- Job: hold a servo motor's stator, pass its heat to the air and join the front flange to the bracket behind.
- Datum: the frame's front face, z = 0. The neighbours' faces are 51 mm apart.
- Stator: ring of twelve steel segments, 54.09 outside and 40 long, starting at z = 7.5. The frame must draw the ring shut and hold 3.82 N m at 105 °C.
- Both neighbours enter with spigots of 53.97 h7, 3 mm long, each with an O-ring.
- Neighbours' outline, to be continued flush: a cross, 60 over the flats, lobes 39 wide, inner corners R5. M5 heads pass along those corners.
- Four M3 bolts run right through at (−15, 25.8) and its quarter turns.
- 30,000 a year.

The outline never changes along the length, and draft would eat a wall that is only 3 mm over the flats. That calls for an extrusion. In 6063-T6 the cross and the four 3.4 mm bolt holes come out of the press together, and each frame is a sawn slice.

The profile has a 53 mm hole. I bore it to 54 from both ends, 3.5 deep at the front and from 7.5 onward at the rear. What is left between is a ledge 4 mm long and 0.5 high, against which the stator stops, so no separate stop is needed.

The stator is 0.09 larger than the bore, so the frame goes on hot: at 200 °C it has grown by 0.23. In service at 105 °C aluminium gains about 0.05 on steel, and the nominal fit is still nearly 0.04 tight. Chamfers of 0.3 at both mouths lead in the spigots and their O-rings.

CAD program (build123d, mm):

```python
"""Stator frame."""

from build123d import *

FLANGE = 60
LOBE_W = 39
LOBE_R = 1.5
CORNER_R = 5
FRAME_AT = 9.5
BRACKET_AT = 60.5
FRAME_L = BRACKET_AT - FRAME_AT
STOCK = 0.5
EDGE = 0.3
CLEAR = {2: 2.3, 2.5: 2.8, 3: 3.4}
BORE_D = 54
EXTRUDED_ID = 53
SPIGOT_L = 3
BOLT_X = 15
BOLT_Y = 25.8
STACK_AT = 17


def pinwheel(x, y):
    return [(x, y), (-y, x), (-x, -y), (y, -x)]


BOLTS = pinwheel(-BOLT_X, BOLT_Y)


def turned(points):
    """The solid that a (radius, z) outline sweeps about Z; a third number rounds that corner."""
    with BuildPart() as solid:
        with BuildSketch(Plane.XZ) as outline:
            Polygon(*[point[:2] for point in points], align=None)
            for r, z, radius in (point for point in points if len(point) == 3):
                fillet(outline.vertices().sort_by_distance((r, z, 0))[0], radius)
        revolve(axis=Axis.Z)
    return solid.part


def body_outline(inset=0.0, edge_r=LOBE_R):
    """The cross-shaped section; its corner recesses clear the mounting bolts."""
    with BuildSketch() as outline:
        Rectangle(FLANGE - 2 * inset, LOBE_W - 2 * inset)
        Rectangle(LOBE_W - 2 * inset, FLANGE - 2 * inset)
        corners = outline.vertices().group_by(SortBy.DISTANCE)
        fillet(corners[0], CORNER_R + inset)
        fillet(outline.vertices().group_by(SortBy.DISTANCE)[-1], edge_r - inset)
    return outline.sketch


bore, ledge = BORE_D / 2, (SPIGOT_L + STOCK, STACK_AT - FRAME_AT)
with BuildPart() as frame:
    with BuildSketch():
        add(body_outline())
        Circle(EXTRUDED_ID / 2, mode=Mode.SUBTRACT)
        with Locations(*BOLTS):
            Circle(CLEAR[3] / 2, mode=Mode.SUBTRACT)
    extrude(amount=FRAME_L)
    for end, stop, edge in ((0, ledge[0], EDGE), (FRAME_L, ledge[1], -EDGE)):  # the stator stops on the ledge between the two bores
        add(turned([(0, end), (bore + EDGE, end), (bore, end + edge), (bore, stop), (0, stop)]), mode=Mode.SUBTRACT)

result = frame.part
```
